The lowest drawer of a chest slides in and out over this front crosspiece, which ties the two front stiles together 650 mm apart. Taking the left stile, the front face and the feet's tops as zero, the drawer's running level is 50 up and the runners butt against the back of the piece at 40. Both stiles have 8 mm dowel holes, 13 deep, placed 13 back at heights 24 and 40. A corner foot under the right end sends up a 3.5 × 35 mm screw at 625 along and 15 back, of which 18.75 mm stays in the foot. A child hanging on the open drawer presses up to 600 N on the top, 10 mm from one end. The room is heated, and 200 pieces a year are wanted.

With the 600 N only 10 mm from a stile, this piece hardly bends; its end joints do the work. Two 8 mm dowels at each end share the force at 6 N/mm².

I saw it from planed beech strip, 650 × 40 × 50 mm, with the grain along its length. The end holes are 19 mm deep. With 13 mm in the stile they take a 30 mm dowel and leave 2 mm for glue.

The foot's screw gets a 2.5 mm pilot hole, 17.25 mm deep from below. It ends below the level of the lower dowel hole, which starts 20 mm up. All holes are bored in a jig. The front is painted, but the top stays bare where the drawer runs.

The part in CadQuery (millimetres):

```python
"""Chest sill, drawn about the middle of its length: the left stile is at x = -325."""

import cadquery as cq

WIDTH = 1240
CUPBOARD_W = 525
FOOT_H = 75
FOOT_STEPS = (80, 65, 50, 35)
INNER_W = 20
OUTER_W = 45
FRONT_T = 40
RAIL_H = 50
CHEST_W = WIDTH - CUPBOARD_W
OPENING, CHEST_X = CHEST_W - INNER_W - OUTER_W, (CUPBOARD_W + INNER_W + WIDTH - OUTER_W) / 2
DOWEL_D = 8
DEEP = 19
RAIL_Z = (24, 40)
SILL_Y = 13
FOOT_IN = 15
FOOT_OUT = 70
FOOT_RISE = FOOT_H / len(FOOT_STEPS)
SILL_DOWELS = [(SILL_Y, z) for z in RAIL_Z]
PULL_SCREW = (3.5, 35)
FOOT_SCREW = PULL_SCREW
PILOT = {3: 2.1, 3.5: 2.5, 4: 2.8}


def pilot_size(screw, passed):
    """Diameter and depth, for a screw that has already passed so far through another piece."""
    return PILOT[screw[0]], screw[1] - passed + 1


length = OPENING

piece = cq.Workplane("XY").box(length, FRONT_T, RAIL_H, centered=(True, False, False))

for s in (-1, 1):
    dowels = (
        cq.Workplane("YZ", origin=(s * length / 2, 0, 0))
        .pushPoints(SILL_DOWELS)
        .circle(DOWEL_D / 2)
        .extrude(-s * DEEP)
    )
    piece = piece.cut(dowels)

pilot_d, pilot_depth = pilot_size(FOOT_SCREW, FOOT_RISE)
foot_hole = (
    cq.Workplane("XY")
    .moveTo(WIDTH - FOOT_OUT - CHEST_X, FOOT_IN)
    .circle(pilot_d / 2)
    .extrude(pilot_depth)
)

result = piece.cut(foot_hole)
```
